A ledge is needed between a box girder and a walkway, to carry an energy chain's trough and a terminal cabinet. Nobody walks on it. One bay is 5,000 mm long and 780 mm wide, with the girder's edge on one side, a stringer on the other and cross frames every 1,249 mm below, 12 mm thick, one of them under the bay's middle. The top is flush with the girder; the supports will be set to suit.

From the bay's centre, x toward the girder and y along it:
- cabinet, 18 kg, M8 at x 120 and 260, y −470 and −1,010
- earth stud, M8, at (190, −1,200)
- chain bracket, M8, at (8, −155) and (−268, −155)
- cable clips on M4 studs at x 360, every 1,000 mm from y −2,000

The chain weighs 38 kg empty. Only one of the two bays in each machine has the cabinet, but the pieces must be interchangeable. Twenty a year.

This is a shelf supported on all sides, with light loads, so a flat sheet is enough: 780 × 5,000 × 4 mm, laser cut from S235 and welded to girder, stringer and frames. Folded edges would only get in the way of those welds.

The thickness follows from the clips. Their M4 studs screw straight into the sheet, and 4 mm gives nearly six turns of thread; thinner sheet would need nuts, which are hard to reach from below. The five clip holes are tapped through. The middle one lies right over a cross frame, and a weld along that frame would run into its thread. That weld therefore stops at x 330, 30 mm short of the hole, and leaves the rest up to the girder open. All the clips have 4 mm studs, since a longer one would meet the frame there. The model below has only the sheet and its holes; a comment at the clip holes gives the weld's stop and the studs' length.

Cabinet, earth stud and chain bracket get seven 9 mm clearance holes for M8, since screws with nuts or threads beyond the sheet hold them. Both pieces have all the holes. In the bay without the cabinet those seven stay empty, but no piece can be welded into the wrong bay.

CAD program (FreeCAD, mm):

```python
"""Inner deck."""

import FreeCAD as App
import Part
from FreeCAD import Vector

CLEAR = {3: 3.4, 4: 4.5, 5: 5.5, 6: 6.6, 8: 9, 10: 11, 12: 13.5, 16: 17.5, 20: 22, 24: 26}


def corners(a, b, x=0, y=0):
    return [(x + i * a, y + j * b) for i, j in ((1, 1), (-1, 1), (-1, -1), (1, -1))]


TRACK_LENGTH = 15000
GIRDER_W = 840
WALKWAY_SEAM = -1200
DECK_T = 4
DECK_LENGTH = 5000
CLIP_X = -450
CLIP_PITCH = 1000
CLIP_STUD = 4
CHAIN_X = -940
CHAIN_FIXED_Y = 7300
CHAIN_SCREWS = [(side * 138, 45) for side in (1, -1)]
JUNCTION_AT = (-620, 6760)
JUNCTION_SCREWS = corners(70, 270)
EARTH_Y = -460

INNER_DECK_X = (WALKWAY_SEAM - GIRDER_W / 2) / 2
DECK_HOLES = [(JUNCTION_AT[0] + x, JUNCTION_AT[1] + y) for x, y in (*JUNCTION_SCREWS, (0, EARTH_Y))] + [(CHAIN_X + x, CHAIN_FIXED_Y + y) for x, y in CHAIN_SCREWS]
# The middle clip lies over a cross frame: the weld along that frame stops at x 330, and the clips' studs are no longer than the sheet is thick
INNER_DECK_CUTS = [Part.makeCylinder(CLIP_STUD / 2, DECK_T + 2, Vector(CLIP_X - INNER_DECK_X, y - DECK_LENGTH / 2, DECK_T), Vector(0, 0, -1))
                   for y in range(CLIP_PITCH // 2, DECK_LENGTH, CLIP_PITCH)]

width = -GIRDER_W / 2 - WALKWAY_SEAM
part = Part.makeBox(width, DECK_LENGTH, DECK_T, Vector(-width / 2, -DECK_LENGTH / 2, 0))
screw_holes = [Part.makeCylinder(CLEAR[8] / 2, DECK_T, Vector(x - INNER_DECK_X, y - TRACK_LENGTH / 2, 0)) for x, y in DECK_HOLES]
part = part.cut(screw_holes + INNER_DECK_CUTS)

result = part
Part.show(result)
```
